The foot joins a robot arm's first joint to whatever it stands on. Build quantity: 300 a year.

Datum: centre of the underside, z up.
- Below: four M8 screws on a 170 mm circle at 45°, 135° and so on; two 8 mm pins at x = ±85, standing 8 mm proud.
- Above, at z = 92.7: a flange with twelve V teeth (30° flanks, 1.5 mm recess depth) between radii 53.5 and 62, one along x. A 3 mm pin stands 3.5 mm proud at radius 56.35, 15° from x toward y.
- Two half clamps with 30° flanks grip a lip of 124 mm diameter, 2.5 mm thick at its rim, over a 118 mm neck. A rubber band seals on a 150 mm shoulder 6 mm below the joint.
- Cable socket M20 x 1.5, 12 mm long, with a 26 mm collar, facing +y at y = 83, z = 23. Its wires go up the middle.
- Tipping moment: 300 Nm steady, 660 Nm when a brake slips.

A hollow cone carries the moment from the 150 mm joint down to the 170 mm screw circle, and leaves its middle free for wires. At 300 a year I have it sand cast in A356-T6 round a core, then turn the outside and mill the details.

The arm turns, so it can tip the foot over any side. The worst is over a diagonal, where one screw works against the opposite one 170 mm away: 660 Nm puts 660 / 0.17 = 3.9 kN on it. An M8 of class 8.8 is tightened to about 16 kN, so the foot stays down. The screws bear on 16 mm of metal, in pockets that open outward and upward so that a straight key reaches them. About 7 mm of wall remains behind each pocket.

Under the lip the bore narrows to 98 mm. That leaves a neck 10 mm thick, which bends at about 8 MPa under 660 Nm; the groove's root, rounded to 1 mm, sees more. One locating pin enters a round hole, the other a slot 2 mm longer, so the pins' spacing may vary. A flat at y = 83 seats the socket's collar.

CAD program (build123d, mm):

```python
"""Foot."""

import math
from build123d import *

BASE_HEIGHT = 180.7
TEETH = 12
FLANK = 30
INDEX_ANGLE = 15
ROOT_R = 1
THROAT_LENGTH = 4
BAND = 1.5
SLIDE_RING = 0.5
FRICTION_WASHER = 0.76
THRUST_WASHER = 0.91
STAR = 1.9
BOARD, CODE_RING, READ_GAP, HUB_HEIGHT, RING_HUB = 1.6, 1.2, 1.4, 5, 4
POLE_PAIRS, NONIUS_OFFSET = 32, 3.6  # a code ring's master track, and how far inside it the iC-MU reads the nonius track
HEAT_PAD = 2.2
PIN_SLOT, PIN_PLAY = 2, 0.03  # the second dowel of a pair stands in a slot, so much longer and wider than itself
MODULE_SIZES = dict(
    name=("Small", "Medium", "Large"),
    r=(45, 58, 75.5), wall=(4, 4, 4.5), front=(62, 71, 88), port=(57.85, 68, 88),
    top=(59, 73, 94), rim=(36, 46, 59.5), cap_round=(8, 9, 10), gap=(10, 11, 12),
    cap_angles=((60, 180, 300), (45, 135, 225, 315), (45, 135, 225, 315)),
    # coupling
    bore=(31.3, 40, 53.5), neck=(34, 44.5, 59), lip=(36.2, 47, 62), lip_tip=(2.1, 2.3, 2.5), vee=(1.2, 1.3, 1.5), throat=(30.5, 37, 49), taper=(4, 10, 14),
    clamp_x=(39.2, 51.2, 67.3), clamp_seat=(6.5, 8, 10), clamp_bolt=(12, 16, 20), clamp_pocket_d=(5.8, 7.4, 9),
    index_d=(1.5, 2, 3), index_length=(6, 8, 8), index_proud=(2.5, 3, 3.5),
    # strain-wave gear with its crossed-roller bearing: the catalogue sizes of the high-torque hat type (SHG-2SH)
    gear_size=(17, 25, 32), pitch=(21.5, 31.5, 40), ring=(30, 42.5, 55), gear=(40, 55, 71), ring_width=(7.5, 12, 15),
    roller_width=(16, 18.7, 23.4), brim=(3, 3.3, 3.6), m=(3, 4, 5), brim_bolt=(25, 30, 35), out_bolt=(20, 30, 30), out_circle=(27, 38.5, 50),
    brim_circle=(37, 51, 66), flange=(5, 6, 7), scallop_d=(0, 7.938, 11.113), web=(7, 8.5, 10), cam_m=(2.5, 3, 4), cam_circle=(12.9, 15.2, 19),
    # shaft, bearings and cable tube
    bearing=("6803", "6804", "6805"), shaft=(8.5, 10, 12.5), seat=(13, 16, 18.5), bearing_width=(5, 7, 7),
    race=(9.95, 11.9, 14.4), land=(10, 12, 14), seal=(13, 16, 17.5), tube=(6, 7, 9), tube_seal=(8, 10, 12),
    # motor. Rated: its continuous torque through the gear at 80 %. Peak: what the board's current gives, under the gear's repeated peak.
    # At full speed the windings give back 37, 39 and 39 V of the 48; their continuous currents are 4.7, 15 and 22 A.
    # The elbow's holds its rated torque for long with the arm stretched out, at 16 kPa in its air gap.
    stator=(26, 40, 50), rotor=(15, 27, 29), stack=(14, 25, 32), winding=(3.5, 4, 6), stack_gap=(2.5, 2, 4.5),
    motor_torque=(0.55, 1.86, 4.1), rated=(44, 150, 330), peak=(56, 190, 390), gear_peak=(70, 204, 433), speed=(180, 180, 120),
    gear_shock=(143, 369, 841), amps=(6, 19, 26), torque_constant=(0.116, 0.124, 0.186),
    stator_grams=(135, 460, 1050), rotor_grams=(55, 350, 520),
    shield_m=(3, 3, 4), shield_circle=(30, 43.5, 55), shield_r=(33.5, 47, 59.5), shield=(4, 6, 6),
    # brake. The nut is set until the star slips at 0.8, 2.4 or 5.2 Nm, with about 160, 330 or 610 N on the disc springs.
    # The springs work on the flat top of their curve: 0.2 of wear takes 7 % of the force at elbow, shoulder and base.
    star_tip=(19.5, 28, 38), star_root=(15, 23, 27), disc=("27.7 x 17.3 x 0.4, two nested", "36.6 x 20.4 x 0.5, three nested", "46.5 x 30.5 x 0.6, four nested"),
    disc_in=(8.65, 10.2, 15.25), disc_out=(13.85, 18.3, 23.25), disc_thick=(0.8, 1.5, 2.4), disc_free=(1.4, 2.3, 3.3), disc_set=(1, 1.7, 2.6),
    nut=(3.2, 4, 3.5), nut_flats=(22, 27, 36), nut_spigot=(0, 0, 2.2),
    # encoders: the reader, the width of the poles that it is made for, the motor ring's bore, both rings' rim, and the lip of the motor ring's hub
    reader=("iC-MU", "iC-MU150", "iC-MU150"), pole=(1.28, 1.5, 1.5), code_bore=(8, 10.5, 10.5), code_rim=(14.5, 16.5, 16.5), ring_hub_lip=(1.9, 1, 1.9),
    # boards and wires. The 48 V wires have 0.75, 1.5 and 2.5 mm2; those in the elbow's tube feed the wrists only.
    board=(32, 42, 58), low_pillar=(20, 22, 22), high_pillar=(12, 11, 12), pillar_circle=(28, 38, 50), lead_circle=(22.7, 32, 42), lead_d=(3, 4, 5), lead_hole=(4.5, 13.5, 6.5),
    wire_d=(1.6, 2.2, 2.8), tube_wire=(1.6, 1.6, 2.8), board_bore=(4, 4, 6), tube_plug_at=((-5.5, -2.5), (-7, -2.5), (-10, 0)),
    tube_plug=("Micro-Fit", "Micro-Fit", "Mega-Fit"), port_plug=("Micro-Fit", "XT30", "Mega-Fit"), motor_plug=("Micro-Fit", "MR30", "Mega-Fit"),
    # The power stage: its middle outward along STAGE_ANGLE and across it, and the motor plug's pins from there. Under it the heat bridge: width, and outward
    # the shelf's edge, the post's two faces and the pad's end. The wrists' stages lose 1 W and need none.
    stage=((18.5, 4), (25, 7), (33, 11)), motor_pins=(13.5, 16, 25), heat_width=(0, 24, 28), heat_edges=(None, (17, 31, 42.5, 34.5), (21, 40, 53.5, 44)),
)


def module(column):
    """One column of the table, with the heights of the stack worked out from front to rear."""
    s = type("Size", (), {key: values[column] for key, values in MODULE_SIZES.items()})
    s.mouth, s.clamp = s.r - 0.6, s.r - 0.3 - BAND
    s.z_rim = -s.front + s.gap / 2 + SLIDE_RING + 0.1
    s.z_floor = -s.front + s.m + 2
    s.z_ring = s.z_floor + s.flange
    s.z_rollers = s.z_ring + s.ring_width
    s.z_web = s.z_rollers + s.roller_width + s.brim
    s.z_back = s.z_web + s.web
    s.z_bearing = s.z_web + 5.5
    s.z_stack = s.z_bearing + s.bearing_width + s.stack_gap
    s.z_rear = s.z_stack + s.stack + s.winding + 1
    s.z_cup = s.z_rear + 1.5
    s.z_shield = s.z_cup + s.shield
    s.z_washer = s.z_shield + 4.5
    s.z_star = s.z_washer + FRICTION_WASHER
    s.z_thrust = s.z_star + STAR + FRICTION_WASHER
    s.z_disc = s.z_thrust + THRUST_WASHER
    s.z_nut = s.z_disc + s.disc_set
    s.z_encoder = s.z_shield + s.low_pillar
    s.z_code = s.z_encoder - READ_GAP - CODE_RING
    s.z_relief, s.z_thread, s.z_end = s.z_nut - s.nut_spigot - 3.5, s.z_code - RING_HUB - 0.3, s.z_code + CODE_RING - s.ring_hub_lip
    s.z_hub = s.z_encoder + BOARD + READ_GAP + CODE_RING
    s.z_tube_end = s.z_hub + HUB_HEIGHT
    s.z_drive = s.z_encoder + BOARD + s.high_pillar
    s.cap_circle, s.pin_circle, s.index_circle = s.r - 6.5, s.star_tip + 3, (s.bore + s.neck) / 2 + 0.1
    s.board_flat, s.brake_seat, s.nose, s.ring_seat = s.board - 5, s.shaft + 2, s.tube_seal + 1.5, s.shaft - 0.6
    s.read_circle = POLE_PAIRS * s.pole / math.pi - NONIUS_OFFSET / 2
    s.heat_height = s.z_drive - HEAT_PAD - s.z_shield
    return s


SMALL, MEDIUM, LARGE = SIZES = [module(k) for k in range(3)]
FOOT_R, FOOT_RIM, FOOT_HEIGHT, FOOT_INSIDE = 95, 10, BASE_HEIGHT - LARGE.front, 71
FOOT_CIRCLE, FOOT_SEAT, FOOT_POCKET, FOOT_PIN_DEPTH, SOCKET_Z, SOCKET_Y = 85, 16, 7.5, 9, 23, 83  # 4 x M8 and 2 pins on PCD 170
DIAGONAL = (45, 135, 225, 315)


def tan(degrees):
    return math.tan(math.radians(degrees))


def polar(r, degrees):
    return r * math.cos(math.radians(degrees)), r * math.sin(math.radians(degrees))


def circle_of(r, angles):
    """Points on a bolt circle, at the given angles or so many at even steps."""
    return [polar(r, a) for a in (angles if isinstance(angles, tuple) else [360 * k / angles for k in range(angles)])]


def outline(points, plane=Plane.XY):
    """A face through corners (u, v) or (u, v, radius)."""
    corners, edges, ends = [Vector(*p[:2]) for p in points], [], []
    for k, point in enumerate(points):
        here = corners[k]
        back, ahead = (corners[k - 1] - here).normalized(), (corners[(k + 1) % len(points)] - here).normalized()
        if len(point) == 2:
            ends.append((here, None, here))
            continue
        half = math.radians(back.get_angle(ahead)) / 2
        leg, middle = point[2] / math.tan(half), (back + ahead).normalized() * (point[2] / math.sin(half) - point[2])
        ends.append((here + back * leg, here + middle, here + ahead * leg))
    for k, (start, middle, end) in enumerate(ends):
        if (start - ends[k - 1][2]).length > 1e-6:
            edges.append(Edge.make_line(ends[k - 1][2], start))
        if middle is not None:
            edges.append(Edge.make_three_point_arc(start, middle, end))
    face = Face(Wire(edges))
    return plane * (face if face.normal_at().Z > 0 else -face)


def half_section(points):
    """Corners (radius, z), to be revolved about z."""
    return outline(points, Plane.XZ)


def spun(points):
    return Solid.revolve(half_section(points), 360, Axis.Z)


def rod(r, z0, z1):
    return Solid.make_cylinder(r, z1 - z0, Plane((0, 0, z0)))


def drilled(d, depth, counterbore=None, sunk=0, point=140):
    """A hole from z = 0 downward that ends in the drill's point; the counterbore is a diameter."""
    mouth = [(0, 0), (counterbore / 2, 0), (counterbore / 2, -sunk), (d / 2, -sunk)] if counterbore else [(0, 0), (d / 2, 0)]
    return spun([*mouth, (d / 2, -depth), (0, -depth - d / 2 * tan(90 - point / 2))])


def at_each(tool, points, z=0, frame=Location(), up=False):
    """Copies of a hole at points of a plane; up: it is cut toward +z."""
    return [frame * Pos(x, y, z) * (Rot(180, 0, 0) if up else Location()) * tool for x, y in points]


def pin_seats(d, depth, pins, z=0, frame=Location(), up=False):
    """For a pair of dowels: a reamed hole for the first, and for the second a slot that points at it, so that their distance may scatter."""
    first, second = (Vector(*pin) for pin in pins)
    with BuildSketch() as plan:
        SlotCenterToCenter(PIN_SLOT, d + PIN_PLAY)
    slot = Plane(second + (0, 0, z), x_dir=second - first) * Solid.extrude(plan.face(), (0, 0, depth if up else -depth))
    return [*at_each(drilled(d, depth), pins[:1], z, frame, up), frame * slot]


FLIP = Rot(180, 0, 0)


def lip_corners(s):
    """From the mating face's rim round the clamping lip and its rounded groove on to the shoulder."""
    root = s.lip_tip + (s.lip - s.neck) * tan(FLANK)
    return [(s.lip, 0), (s.lip, s.lip_tip), (s.neck, root, ROOT_R), (s.neck, s.gap / 2, ROOT_R)]


def throat_corners(s, inner):
    """Cored behind a cast coupling, out to the radius inside the wall. Under 660 Nm the foot's neck bends at about 8 MPa, and the groove's root sees more."""
    start = s.gap / 2 + THROAT_LENGTH
    return [(s.throat, start, 3), (inner, start + s.taper, s.wall + 2)]


def recesses(s):
    half = (s.vee + 0.5) / tan(FLANK)
    vee = outline([(-half, -0.5), (half, -0.5), (0, s.vee)], Plane.YZ.offset(s.throat - 2))
    return [*[Rot(0, 0, 360 * k / TEETH) * Solid.extrude(vee, (s.lip - s.throat + 3, 0, 0)) for k in range(TEETH)],
            *at_each(drilled(s.index_d + 0.3, s.index_proud + 0.4), [polar(s.index_circle, -INDEX_ANGLE)], up=True)]


def foot_outside():
    s = LARGE
    return [(FOOT_R - 0.5, 0), (FOOT_R, 0.5), (FOOT_R, FOOT_RIM), (s.mouth, FOOT_HEIGHT - s.gap / 2 - 6, 20), (s.mouth, FOOT_HEIGHT - s.gap / 2)]


def from_foot_top(corners):
    return [(r, FOOT_HEIGHT - z, *radius) for r, z, *radius in corners]


def foot_inside():
    """From the throat down.."""
    return [*from_foot_top(throat_corners(LARGE, FOOT_INSIDE - 2.5)), (FOOT_INSIDE, 0)]


def foot_pocket():
    """Plan of a bolt pocket, open outward along +x."""
    apex = FOOT_CIRCLE - FOOT_POCKET / math.sin(math.radians(35))
    return outline([(apex, 0, FOOT_POCKET), (FOOT_R + 8, -(FOOT_R + 8 - apex) * tan(35)), (FOOT_R + 8, (FOOT_R + 8 - apex) * tan(35))], Plane.XY.offset(FOOT_SEAT))


s, top = LARGE, Pos(0, 0, FOOT_HEIGHT) * FLIP
with BuildPart() as foot:
    revolve(half_section([*foot_outside(), *from_foot_top(lip_corners(s)[::-1]), (s.throat, FOOT_HEIGHT), *foot_inside()]), Axis.Z)
    add([top * vee for vee in recesses(s)], mode=Mode.SUBTRACT)
    for angle in DIAGONAL:
        extrude(Rot(0, 0, angle) * foot_pocket(), FOOT_HEIGHT, mode=Mode.SUBTRACT)
    add(at_each(rod(8.5 / 2, 0, FOOT_SEAT), circle_of(FOOT_CIRCLE, DIAGONAL)), mode=Mode.SUBTRACT)
    add(pin_seats(8, FOOT_PIN_DEPTH, circle_of(FOOT_CIRCLE, 2), up=True), mode=Mode.SUBTRACT)
    add([Pos(0, SOCKET_Y, SOCKET_Z) * Rot(-90, 0, 0) * tool for tool in (rod(14, 0, 15), rod(10, -20, 0))], mode=Mode.SUBTRACT)  # M20 x 1.5

result = foot.part
```
